A robot thumb needs a gripping end that holds small parts with its pad, nose or sides and presses with 15 N, 22.8 mm from the end joint. It covers a metal blade. With x from the joint axis forward and z toward the thumb's back, the blade is 6.4 mm thick and runs from x 12 to x 26. It tapers from z ±4.2 at its root to between −2.5 and 0.4 at its end. Behind x 12 it has shoulders 9.6 mm wide, above and below, between 3.2 and 4.2 mm from the axis. The joint bends up to 40° and has caps of 5 mm radius, so the cover must start at least 9 mm from the axis; it may reach x 36. The thumb's middle section is 13 mm wide. We need 100 a year for dry rooms, with oily fingers and parts likely.

Every side may touch the work, so the whole tip is rubber, not a hard shell with a pad. NBR stands the oil, and 70 Shore A should be firm enough not to fold over the blade under 15 N. One compression mould covers the yearly need.

The body starts at x 10.3 and ends at x 32, 12.6 mm wide at the root and 12 at the nose, so it runs on from the 13 mm section behind. Its edges grow rounder toward a nose that is round when seen from the side. That leaves 6 mm of rubber ahead of the blade, about 4.7 under it at the pad and 2.75 on each flank.

The socket follows the blade and its shoulders with 0.05 mm all round for glue. It narrows in height toward the nose, so the mould's core draws out of the rear. The rear edge has a notch 1.3 mm deep.

The model, in CadQuery:

```python
"""Thumb tip."""

import cadquery as cq

BLEND = 2.1
TONGUE = 3.2
BAR = 4.2
TAB_TOP = -3.2
TAB_HALF = 4.8
THUMB_TABS = (-1, 1)
SLEEVE_EDGE = 1.4
TANG, GLUE_GAP = ((8, -BAR), (10, -2.9), (22, -2.5), (22, 0.4), (9, 2.4)), 0.05  # the rubber tip is glued over it
THUMB_TIP = 32
THUMB_TIP_FROM, THUMB_TIP_ROOT, THUMB_TIP_NOSE = 10.3, (12.6, -7.5, 7.2), (12, -7.3, 5.6)
THUMB_TANG_SHIFT = 4
THUMB_NOTCH = (1.3, -4, 4)  # depth, bottom and top of the notch across the tip's rear edge
FAR = 200


def mid(pair):
    return sum(pair) / 2


def between(a, b, share):
    return a + (b - a) * share


def thumb_notch(edge):
    depth, bottom, top = THUMB_NOTCH
    return (
        cq.Workplane("XY")
        .box(edge + depth, 2 * FAR, top - bottom, centered=(False, True, True))
        .edges("|Y")
        .fillet(0.4)
        .translate((0, 0, mid((bottom, top))))
    )


def tang_outline(shift, grow=0.0):
    """The metal blade, seen from the side. With a shoulder on top it is as high as that, back toward the joint."""
    (heel, _), *points = [(x + shift + grow, z + (grow if z > 0 else -grow)) for x, z in TANG]
    corners = [
        (3, -BAR - grow),
        (heel, -BAR - grow),
        *points[:3],
        (points[0][0] + 1, 2.6 + grow),
        (heel, BAR + grow),
        (1, BAR + grow),
    ]
    waist = cq.selectors.BoxSelector((heel + 1, -BAR, -1), (points[1][0] - 1, BAR, 1))
    return cq.Sketch().polygon(corners + corners[:1]).vertices(waist).fillet(BLEND)


def tip_body(start, length, root, nose):
    """A tapered bar whose edges grow rounder, closed by half a revolve of its last section, round from the side."""
    waist, edge = mid(nose[1:]), 2.8
    height = nose[2] - waist
    centre = length - height

    sections = []
    for s, t in ((0, 0), (0.33, 0.33), (0.67, 0.7), (1, 1)):
        w, z0, z1 = (between(a, b, t) for a, b in zip(root, nose))
        section = cq.Sketch().rect(w, z1 - z0).vertices().fillet(between(SLEEVE_EDGE, edge, t))
        sections.append(section.moved(cq.Location(cq.Vector(0, mid((z0, z1)), between(start, centre, s)))))
    bar = cq.Workplane("YZ").placeSketch(*sections).loft()

    half_section = cq.Sketch().rect(nose[0], height).vertices(">Y").fillet(edge)
    end = (
        cq.Workplane("YZ", origin=(centre, 0, waist))
        .placeSketch(half_section.moved(cq.Location(cq.Vector(0, height / 2, 0))))
        .revolve(180, (0, 0, 0), (1, 0, 0))
    )
    return bar.union(end)


def tip_socket(shift, tabs):
    socket = (
        cq.Workplane("XZ")
        .placeSketch(tang_outline(shift, GLUE_GAP))
        .extrude(TONGUE + GLUE_GAP, both=True)
    )
    for up in tabs:
        tab = cq.Workplane("XY").box(
            TANG[0][0] + shift + GLUE_GAP,
            2 * (TAB_HALF + GLUE_GAP),
            BAR + TAB_TOP + 2 * GLUE_GAP,
            centered=(False, True, True),
        )
        socket = socket.union(tab.translate((0, 0, up * mid((BAR, -TAB_TOP)))))
    return socket


result = (
    tip_body(THUMB_TIP_FROM, THUMB_TIP, THUMB_TIP_ROOT, THUMB_TIP_NOSE)
    .cut(tip_socket(THUMB_TANG_SHIFT, THUMB_TABS))
    .cut(thumb_notch(THUMB_TIP_FROM))
)
```
